- Stops a toothed belt from running off the open end of a small pulley in a robot's wrist.
- Datum: the end of the pulley's teeth, z outward. The pulley measures 24.1 mm over its teeth; the back of the belt runs at 26.5 mm.
- A thin lip, 18 mm outside and 1.7 mm high, stands on that end. It will be rolled outward over this part, and its finished head needs 0.5 mm of height.
- A bearing that turns at another speed lies at z 2.5.
- The belt pushes sideways with a few newtons. The pulley turns at up to 5,900 rpm.
- The belt's edge must not be cut.
- One per robot, 300 a year.

Length is scarce here, so the flange is a flat ring only 0.91 mm thick. With the rolled head it ends at 1.41 mm, about 1.1 mm short of the bearing.

The outside is 27.5 mm, which stands 0.5 mm above the belt's back all round. The belt can't climb over it, and a taller rim would guide it no better. The 18.1 mm hole slips over the lip with 0.05 mm of play each side, so the ring stays centred before the lip is rolled.

I laser cut it from 5052 aluminium sheet. The side load is a few newtons, so strength doesn't decide. The cut edge would wear the belt, though, so the rings are tumbled until their edges are round.

CAD program (build123d, mm):

```python
"""J6 pulley flange."""

import math
from typing import NamedTuple
from build123d import *

class Pulley(NamedTuple):
    """Here z runs into the pulley, against the flange's own z: teeth from z = 0 to width, then a rim, then the hub."""
    teeth: int
    pitch: int
    width: float
    rim: float
    hub: tuple
    bores: tuple  # diameter, from z
    key: int
    seat: int = 0  # diameter of the lip below z = 0, on which a second flange is staked
    screw: tuple = ()  # a set screw on the key keeps the pulley in its place: size, z

    @property
    def r(self):
        return self.teeth * self.pitch / math.tau - BELT[self.pitch][0]

    @property
    def length(self):
        return self.width + self.rim + self.hub[1]

    @property
    def rim_r(self):
        return self.r + BELT[self.pitch][2] + 0.5


BELT = {5: (0.57, 9, 1.7), 3: (0.38, 6, 1.2)}  # HTD 5M, 3M: pitch line, width, back
J6_PULLEY = Pulley(26, 3, 7, 1, (0, 0), ((10, 0),), 3, 18)
FLANGE_T = 0.91
p = J6_PULLEY

with BuildPart() as flange:
    with BuildSketch():
        Circle(p.rim_r)
        Circle(p.seat / 2 + 0.05, mode=Mode.SUBTRACT)
    extrude(amount=FLANGE_T)

result = flange.part
```
